This head joins a robot's spring cylinder to the elbow shaft, about which it swings while the springs pull with 5.7 to 20 kN. Measured from the cylinder's centreline along the shaft, two bearing rings of 125 mm outside diameter fill the space from 16 mm on the arm's side to 24 mm on the other, with a 120 mm seal at 22 to 32 mm on the arm's side and a 182 mm cover opposite, whose spigot reaches in 8 mm to the ring. Measured from the shaft's axis, the cylinder tube, 216 mm outside and 203.2 inside, begins at 145 mm; with the arm upright the piston's face stands at 180 mm and its rod's end, within a 45 mm circle, at 153. For fitting, the spring's pull must be taken off the shaft; 200 a year.

A cross-bored hub and a round flange at right angles to it are awkward to turn from solid, so I cast the head in ductile iron and machine only its seats, threads and two pin holes. The hub is 64 mm long and 186 mm across, which leaves 30 mm of iron around the bearings and room for twelve M8 cover threads. A 32 mm web ties it to the flange.

A spigot of 203.1 mm enters the tube by 30 mm and ends at 175 mm, 5 mm short of the piston. It is hollow, 144 mm across, so the rod's end has room. Eight M10 screws pass through the tube into its wall and share the 20 kN, 2.5 kN each. They also cage the springs, which push the head off the tube with over 5 kN even when the cylinder is off the robot, jacked or not. Nothing about the screws themselves shows this, so an engraved aluminium plate, 120 x 25 x 1 mm, is bent round the flange's rim beside them, on the cover's side, where the arm doesn't hide it. Two round-headed grooved pins, 3 x 8 mm, hold it in blind holes, and it goes on after painting. It warns of the 5 kN, and says that the screws are undone only in a press that holds the head and has 150 mm of stroke to let the springs out, and only once the eye and its nut are off the far end of the rod. Left on, these catch on the cylinder's end within 30 mm, and the head comes loose while the springs still press with some 4 kN.

Two M16 threads run through the flange's floor, 58 mm either side of the centreline. Jack screws in them push the piston back, which takes the springs' pull off the shaft during fitting.

The part in build123d (millimetres):

```python
"""Balancer head."""

import math
from typing import NamedTuple
from build123d import *

DRAFT = 1.5
LEAD_IN = 1  # chamfer at the mouth of each seat
TIGHT = 0.02
PILOT_PLAY = 0.1
PITCH = {3: 0.5, 4: 0.7, 5: 0.8, 6: 1, 8: 1.25, 10: 1.5, 12: 1.75, 16: 2, 20: 2.5, 24: 3}
TAP_DRILL = {3: 2.5, 4: 3.3, 5: 4.2, 6: 5, 8: 6.8, 9.73: 8.8, 10: 8.5, 12: 10.2, 16: 14, 20: 17.5, 24: 21}
CARBIDE_TIP = 140
G18 = 9.73  # pipe thread G1/8, ISO 228
PITCH[G18] = 0.907


def polar(r, angle):
    return r * math.cos(math.radians(angle)), r * math.sin(math.radians(angle))


FLIP = Rot(180, 0, 0)
AHEAD, BACK = Rot(0, 90, 0), Rot(0, -90, 0)  # turn z to +x and -x


class Hole(NamedTuple):
    """A drilled hole; at is its mouth, with z pointing out. sink: a counterbore's diameter and depth."""
    at: Location
    d: float
    depth: float
    kind: str = "drill"
    through: bool = True
    sink: tuple = ()
    tip: float = CARBIDE_TIP

    @property
    def drilled(self):
        """Depth of the drill's full diameter."""
        return self.depth + (0 if self.through else {"drill": 0, "ream": 2, "tap": 3 * PITCH.get(self.d, 0)}[self.kind])


class Seat(NamedTuple):
    """A machined face of that diameter (0: a square pad), z pointing out, with the (diameter, depth) steps of its bore. leads: the steps that have a lead-in."""
    at: Location
    face: float
    steps: tuple = ()
    leads: tuple = (0,)


def circle_of(at, pcd, count, first=0.0):
    return [at * Pos(*polar(pcd / 2, first + 360 * k / count)) for k in range(count)]


def tapped(places, d, depth, through=False):
    return [Hole(at, d, depth, "tap", through) for at in places]


def turned(profile):
    """A solid of revolution about z from (diameter, z) corners."""
    return Solid.revolve(Face(Wire.make_polygon([(d / 2, 0, z) for d, z in profile])), 360, Axis.Z)


def drill(holes):
    """Cuts the holes into the part that is being built."""
    cutters = []
    for hole in holes:
        core = TAP_DRILL[hole.d] if hole.kind == "tap" else hole.d
        mouth = [(hole.sink[0], 1), (hole.sink[0], -hole.sink[1]), (hole.d, -hole.sink[1])] if hole.sink else [(hole.d, 1)]
        if hole.through:
            end = [(hole.d, -hole.depth - 1), (0, -hole.depth - 1)]
        else:
            end = [*([(hole.d, -hole.depth), (core, -hole.depth)] if core < hole.d else []), (core, -hole.drilled), (0, -hole.drilled - core / 2 / math.tan(math.radians(hole.tip / 2)))]
        cutters.append(hole.at * turned([(0, 1), *mouth, *end]))
    add(cutters, mode=Mode.SUBTRACT)


def bore(seats):
    """Bores the seats into the part that is being built, with their lead-ins."""
    for seat in seats:
        if seat.steps:
            profile, top = [(0, 1)], 0
            for k, (d, depth) in enumerate(seat.steps):
                above = 0 if k else 1
                profile += [(d + 2 * (LEAD_IN + above), above - top), (d, -top - LEAD_IN)] if k in seat.leads else [(d, -top)]
                profile.append((d, -depth))
                top = depth
            add(seat.at * turned([*profile, (0, -top)]), mode=Mode.SUBTRACT)


def outline(corners):
    """A closed wire through corners (x, y, radius)."""
    points, ends = [Vector(x, y) for x, y, _ in corners], []
    for k, (point, (_, _, r)) in enumerate(zip(points, corners)):
        back, on = (points[k - 1] - point).normalized(), (points[(k + 1) % len(points)] - point).normalized()
        half = math.acos(back.dot(on)) / 2
        leg = r / math.tan(half)
        ends.append((point + back * leg, point + (back + on).normalized() * (r / math.sin(half) - r), point + on * leg) if r else (point,))
    edges = []
    for k, arc in enumerate(ends):
        edges += [Edge.make_three_point_arc(*arc)] if len(arc) > 1 else []
        edges.append(Edge.make_line(arc[-1], ends[(k + 1) % len(ends)][0]))
    return Wire(edges)


def prism(corners, z0, z1, plane=Plane.XY):
    return plane * Solid.extrude(Pos(0, 0, z0) * Face(outline(corners)), (0, 0, z1 - z0))


def slab(corners, z0, z1, edge=0.0, slope=DRAFT):
    """The outline at z0, drawn to z1 with draft, and its far edge rounded. Taken from a part, it is a cast pocket."""
    solid = prism(corners, z0, z1)
    walls = [face for face in solid.faces() if abs(face.normal_at().Z) < 0.5]
    solid = solid.draft(walls, Plane((0, 0, z0), z_dir=(0, 0, z1 - z0)), slope)
    return solid.fillet(edge, solid.faces().sort_by(Axis.Z)[-1 if z1 > z0 else 0].edges()) if edge else solid


def boss(x, y, r, z0, z1, stock=0.0):
    """A drafted round boss from z0, of radius r at z1; stock lengthens it for machining."""
    high, slope = abs(z1 - z0), math.tan(math.radians(DRAFT))
    return Solid.make_cone(r + high * slope, r - stock * slope, high + stock, Plane((x, y, z0), x_dir=(0, 1, 0), z_dir=(0, 0, z1 - z0)))


def mirrored(corners):
    """Corners on one side of the first axis, and back along the other."""
    return [*corners, *[(a, -b, r) for a, b, r in reversed(corners) if b]]


B32918 = (90, 125, 23, 18, 8, 28)
HUB_L = 64
HUB_SHOULDER = 16
HUB_STEPS = ((B32918[1] - TIGHT, HUB_L - HUB_SHOULDER), (120, HUB_L))
HUB_CAP_SCREWS = (158, 12, 15)


def hub_seats(at, face):
    return [Seat(at * Pos(0, 0, HUB_L), face, HUB_STEPS[:1]), Seat(at * FLIP, face, ((HUB_STEPS[1][0], HUB_SHOULDER),))]


def hub_holes(at):
    return tapped(circle_of(at * Pos(0, 0, HUB_L), *HUB_CAP_SCREWS), 8, 15)


TUBE_D = 216
TUBE_WALL = 6.4
TUBE_FROM = 145
HEAD_SPIGOT = 30
HEAD_ROOM = 144
TUBE_BORE = TUBE_D - 2 * TUBE_WALL  # honed
TUBE_PLUG = TUBE_BORE - PILOT_PLAY  # the head's spigot
JACKS = [Pos(0, 0, z) * BACK for z in (58, -58)]
HEAD_HUB = FLIP * Pos(0, 0, -HUB_L / 2)
HEAD_SEATS = hub_seats(HEAD_HUB, 190)
RIM_D = TUBE_D + 14
# The plate that warns of the caged springs is pinned to the rim beside the tube screws, on the side away from the arm
PLATE_PINS = [Rot(0, 0, turn) * Pos(RIM_D / 2, 0, TUBE_FROM - 15) * AHEAD for turn in (-27.5, 27.5)]


def tube_screws(d):
    return [Rot(0, 0, 45 * k + 22.5) * Pos(d / 2, 0, TUBE_FROM + HEAD_SPIGOT / 2) * AHEAD for k in range(8)]


HEAD_JIG_HOLES = [*tapped([AHEAD * at for at in tube_screws(TUBE_BORE)], 10, 18), *tapped([Pos(102, 0) * at for at in JACKS], 16, 32, True),
                  *[Hole(AHEAD * at, 3, 10, through=False) for at in PLATE_PINS]]


def balancer_head_casting(stock=0.0):
    with BuildPart() as head:
        for side in (1, -1):
            add([boss(0, 0, 93, 0, side * HUB_L / 2, stock), slab(mirrored([(20, 88, 0), (125, 92, 0)]), 0, side * 16, 6)])
        rim, spigot, end = RIM_D, TUBE_PLUG + 2 * stock, TUBE_FROM + HEAD_SPIGOT + stock
        add(AHEAD * turned([(0, 99), (rim - 20, 106), (rim - 6, 109), (rim, 116), (rim, TUBE_FROM + stock), (spigot, TUBE_FROM + 1.2 * stock), (spigot, end), (HEAD_ROOM, end), (HEAD_ROOM - 4, 135), (HEAD_ROOM - 24, 125), (0, 125)]))
    return head.part


with BuildPart() as head:
    add(balancer_head_casting())
    bore(HEAD_SEATS)
    drill([*hub_holes(HEAD_HUB), *HEAD_JIG_HOLES])

result = head.part
```
